Each of a toy quadcopter's four legs ends in a peg, and the aircraft lands and crashes on what we put there.

- The peg is 2.6 mm across at its tip and widens evenly to 2.83 mm at its root, 6.6 mm higher, where the leg steps out to 3.2 mm.
- The tip must end 1.4 mm above the ground and the step 8 mm above it.
- The aircraft weighs 72 g. In a 1 m fall one leg may take it all, 0.7 J.
- It must stay on in flight and in crashes, go on by hand, and not scratch a table.
- Quantity: 400,000 a year.

A soft cap stays on, goes on by hand and spares the table without a fastener, but it can't cushion the 1 m fall. I mould it in TPE, which stretches over the peg and grips it.

The bore is 2.35 mm at the bottom and has the peg's own 1 degree taper, so the rubber is stretched by 0.25 mm along the whole peg. The taper also frees the core pin of the mould. Under the peg's tip 1.4 mm of rubber softens an ordinary landing, and the leg's step rests on the rim 8 mm up. In the 1 m fall it does little: the rubber under the tip is 5.3 mm² x 1.4 mm = 7.4 mm³, and squeezed to half its height, at about 1.2 mJ for each mm³, it takes some 0.01 J of the 0.7 J. The rest goes into the peg, leg and arm. They must bear it, so drop the first moulded aircraft 1 m onto one leg before production starts.

Outside, the foot is 5 mm across at the rim and narrows slightly toward the ground. That leaves a wall of about 1.2 mm at the rim. The bottom edge is rounded by 1.5 mm, so that the foot slides over a carpet's edge or a table, and the rim by 0.5 mm.

The part in FreeCAD (millimetres):

```python
"""Foot."""

import math
import FreeCAD as App
import Part
from FreeCAD import Vector

DRAFT = 1
FOOT_D, FOOT_H = 5, 8
PEG_Z = 1.4
FOOT_BORE = 2.35


def tan(angle):
    return math.tan(math.radians(angle))


def post(x, y, d, z0, z1, draft=DRAFT):
    """A round boss or core pin, d across at z0, that widens toward z1."""
    height = abs(z1 - z0)
    return Part.makeCone(d / 2, d / 2 + height * tan(draft), height,
                         Vector(x, y, z0), Vector(0, 0, z1 - z0))


def edges_at(shape, z):
    return [e for e in shape.Edges if abs(e.CenterOfMass.z - z) < 1e-4]


foot = post(0, 0, FOOT_D, FOOT_H, 0, -1.5)
foot = foot.makeFillet(1.5, edges_at(foot, 0))
foot = foot.makeFillet(0.5, edges_at(foot, FOOT_H))
foot = foot.cut(post(0, 0, FOOT_BORE, PEG_Z, FOOT_H))

result = foot
Part.show(result)
```
